Four of these hang the spray tank of a drone from its landing legs; with 2,000 craft a year that makes 8,000.

The leg is a carbon tube, 18 mm outside and 15 inside, which leans 20 degrees from upright, its foot outward. The tank has a level ledge beside it. Take as datum the point where the leg's axis crosses the ledge's height. The tank's M4 threaded inserts lie 31 mm from there toward the tank, 17 mm to either side. Above the ledge the leg is free for 55 mm.

Tank, liquid, pump and batteries weigh 16 kg. At full thrust the craft accelerates so that they pull down with about 500 N, or 125 N a clamp. The clamp must slide along the leg until the tank has found its height, and then hold without crushing or scoring the tube. The same mouldings must serve left and right, front and rear. Liquid fertiliser will run over them.

Carbon tube hates point loads, so I grip it with a long slit collar rather than a screw through it. Collar and foot are one moulding in PA6-GF30, which fertiliser doesn't rust.

The collar runs 44 mm up the leg. It is reamed to 18.25 mm, so it slides freely until two M3 screws across the slit draw it shut. A lead-in at the upper end keeps it from scraping the tube.

The foot is 4 mm thick and lies on the ledge, 20 degrees off square to the collar. It widens toward its two M4 holes. The screws pull about 18 mm inside the collar's edge, so 125 N bends the foot with 2.3 N m. A gusset from foot to collar takes most of that.

But for a small pad at the gate, the piece is symmetrical about the plane of the leg's lean, so one mould fits all four places. It draws along the leg; bore and screw holes are finished in a jig.

CAD program (CadQuery, mm):

```python
"""Tank clamp."""

import math
import cadquery as cq

RIB_DRAFT = 0.6
CLEAR = {3: 3.4, 4: 4.5, 5: 5.1}
LEG_D = 18
LEG_SPLAY = 20
LEG_BORE, LEG_MOUTH = 18.25, 19.4  # 23/32 inch reamer, and its lead-in
FLANGE_T = 4
PINCH_X = 16.5
PINCH_HALF = 5
TANK_PINCH = (20, 36)
TANK_CLAMP_L = 44
FOOT_SCREWS = ((-31, 17), (-31, -17))

# the horizontal, seen from a leg
SPLAY = math.radians(LEG_SPLAY)
LEVEL = cq.Plane(
    origin=(0, 0, 0),
    xDir=(math.cos(SPLAY), 0, -math.sin(SPLAY)),
    normal=(math.sin(SPLAY), 0, math.cos(SPLAY)),
)


def collar(length):
    """A leg collar's barrel and ears, from below the level face outward."""
    start = -10
    barrel = (
        cq.Workplane("XY", origin=(0, 0, start))
        .circle((LEG_D + 7) / 2)
        .extrude(length - start, taper=RIB_DRAFT)
    )
    outline = cq.Sketch().rect(PINCH_X, 2 * PINCH_HALF).vertices().fillet(1.5)
    ears = (
        cq.Workplane("XY", origin=(5 + PINCH_X / 2, 0, start))
        .placeSketch(outline)
        .extrude(length - start, taper=RIB_DRAFT)
    )
    return barrel.union(ears)


# pad for the gate
gate_pad = (
    cq.Workplane("XY", origin=(-27.5, 21.95, 5))
    .rect(5, 3.9)
    .extrude(7.5, taper=RIB_DRAFT)
)

below_level = cq.Workplane(LEVEL).rect(200, 200).extrude(-50)
clamp = collar(TANK_CLAMP_L).union(gate_pad).cut(below_level)

foot_outline = (
    cq.Sketch()
    .polygon(
        [
            (-2, 10),
            (-24, 23.5),
            (-37.5, 23.5),
            (-37.5, -23.5),
            (-24, -23.5),
            (-2, -10),
            (-2, 10),
        ]
    )
    .vertices()
    .fillet(4)
)
foot = cq.Workplane(LEVEL).placeSketch(foot_outline).extrude(FLANGE_T, taper=LEG_SPLAY + 2)

# gusset
gusset_foot = cq.Workplane(LEVEL).workplane(offset=FLANGE_T - 1).center(-21, 0).rect(26, 4)
gusset_top = cq.Workplane("XY", origin=(-10.25, 0, 32)).rect(4.5, 2.8)
gusset = cq.Solid.makeLoft([gusset_foot.val(), gusset_top.val()], True)

clamp = clamp.union(foot).union(cq.Workplane(obj=gusset))

# pinch slot
slot = (
    cq.Workplane("XY", origin=(15, 0, TANK_CLAMP_L))
    .workplane(invert=True)
    .rect(30, 2.6)
    .extrude(TANK_CLAMP_L + 12, taper=RIB_DRAFT)
)
clamp = clamp.cut(slot)

# leg bore
clamp = (
    clamp.copyWorkplane(cq.Workplane("XY", origin=(0, 0, TANK_CLAMP_L)))
    .pushPoints([(0, 0)])
    .cskHole(LEG_BORE, LEG_MOUTH, 90)
)

# screw holes
pinch_holes = (
    cq.Workplane("ZX")
    .pushPoints([(z, PINCH_X) for z in TANK_PINCH])
    .circle(CLEAR[3] / 2)
    .extrude(6, both=True)
)
foot_holes = (
    cq.Workplane(LEVEL)
    .pushPoints(FOOT_SCREWS)
    .circle(CLEAR[4] / 2)
    .extrude(FLANGE_T)
)

result = clamp.cut(pinch_holes).cut(foot_holes)
```
